At its fixed end, each arm of a scissor lift turns on a 30 mm pin, and this part carries the pin's bushes in the arm. The arm is a steel tube 40 mm wide and 80 mm high, with a 50 mm hole through both walls. From each side comes a bush for a 34 mm seat, with 14 mm of body, a 42 x 2 mm flange and a 2 mm radius under the flange. The lugs that hold the pin stand 57 mm apart, and each side needs 2.5 mm for shims. The pivot takes up to 5 kN across the pin and swings about 39 degrees. The yearly need is 160.

Between the lugs, 57 mm less two shim gaps and two flanges leaves 48 mm, and that is the boss's length. It stands 4 mm out of the tube on each side, which gives room for a weld all round. It is turned from S355, a steel that welds well to the arm. The outside is 49.9 mm, to slip into the 50 mm hole. Around the 34 mm seat this leaves a wall of 8 mm.

Welding pulls a bore out of round, so the boss is turned with stock inside and the seat is reamed to size once it is in the arm. Chamfers of 2.2 mm at both ends of the seat clear the radius under the flange, so the flange lies flat on the boss's face.

The part in CadQuery (millimetres):

```python
"""End boss."""

import cadquery as cq

BOSS_D = 50
BOSS_L = 48
END_SEAT = 34
BUSH_FLANGE = 2

half, outer = BOSS_L / 2, BOSS_D - 0.1

result = (
    cq.Workplane("XY")
    .circle(outer / 2)
    .circle(END_SEAT / 2)
    .extrude(half, both=True)
    .faces("|Z")
    .edges(cq.selectors.RadiusNthSelector(1))
    .chamfer(0.6)
    .faces("|Z")
    .edges(cq.selectors.RadiusNthSelector(0))
    .chamfer(BUSH_FLANGE + 0.2)  # clears the radius under the bush's flange
)
```
